A carriage hangs on an upright aluminium plate, 5 mm thick. Below its lower end plate this tapers to a tail only 14 mm wide. The tail carries no working load, but it is what gets knocked when a technician sets the carriage down. I'd like it backed up on its outer face.

In the plate's coordinates (x to the right, z up), the end plate's underside is at z 313 and the tail ends at z 235, between x 80 and 94. The plate's left edge slants from (53, 300) to (80, 250). M3 threads are ready at (64, 290) and (78, 268). A nut housing stands on the same face from x 89 onward, with its underside at z 286. Normal laboratory air; 500 a year.

This is a doubler, so a flat laser-cut piece will do. I use 2 mm stainless steel, tumbled to take off the edges; it needs no paint.

The outline follows the taper loosely: 30 mm wide from x 55 to 85 under the end plate, then a slanted edge down to the tail at z 249, up to 9 mm outside the plate's own edge. That covers the slope where the plate loses its width, and stays 4 mm clear of the nut housing. Two 3.4 mm holes meet the threads along the slope, so the piece can't turn.

From there the outline runs on down to z 235 and covers the tail's full width, x 80 to 94. If it ended in a point at z 243 instead, it would stop 8 mm above the tail's end, and at z 250 it would cover only 5 of the 14 mm. The part beyond x 85 ends at z 282, to keep 4 mm clear of the nut housing. The Y motor's plate reaches 5 mm over that part, 10 mm off the face, so the piece slips in behind it from the left.

Its effect is modest. Per millimetre of width, unbonded, its stiffness against the plate's is (193 x 2³) / (69 x 5³) = 18 %. Handling will show whether that is enough.

The model, in FreeCAD:

```python
"""Head gusset."""

import math
import FreeCAD as App
import Part
from FreeCAD import Vector

CLEAR = {1.6: 1.8, 2: 2.4, 2.5: 2.9, 3: 3.4, 4: 4.5, 5: 5.5}
SHEET = 2
PLATE_OUT = 6
END_T = 10
HEAD_FOOT = 323
GUSSET_SCREWS = [(64, 290), (78, 268)]


def outline(corners, y):
    """A closed wire at y through corners (x, z) or (x, z, radius)."""
    n, pts = len(corners), [Vector(c[0], y, c[1]) for c in corners]
    ways = [(pts[(k + 1) % n] - pts[k]).normalize() for k in range(n)]
    runs = []
    for k, corner in enumerate(corners):
        a, b, p = ways[k - 1], ways[k], pts[k]
        if len(corner) < 3:
            runs.append([p])
            continue
        r = corner[2]
        half = a.getAngle(b) / 2
        reach = r * math.tan(half)
        middle = p + (b - a).normalize() * (r * (1 / math.cos(half) - 1))
        runs.append([p - a * reach, middle, p + b * reach])
    edges = []
    for run, following in zip(runs, runs[1:] + runs[:1]):
        if len(run) == 3:
            edges.append(Part.Arc(*run).toShape())
        edges.append(Part.LineSegment(run[-1], following[0]).toShape())
    return Part.Wire(edges)


# It covers the plate's tail, x 80 to 94, down to its end, and stays 4 clear of the nut housing
corners = [(55, HEAD_FOOT - END_T), (55, 279, 3), (80, 249, 3), (80, 235, 2), (94, 235, 2), (94, 282, 2), (85, 282, 3), (85, HEAD_FOOT - END_T)]
gusset = Part.Face(outline(corners, -PLATE_OUT - SHEET)).extrude(Vector(0, SHEET, 0))
for x, z in GUSSET_SCREWS:
    gusset = gusset.cut(Part.makeCylinder(CLEAR[3] / 2, SHEET, Vector(x, -PLATE_OUT, z), Vector(0, -1, 0)))

result = gusset
Part.show(result)
```
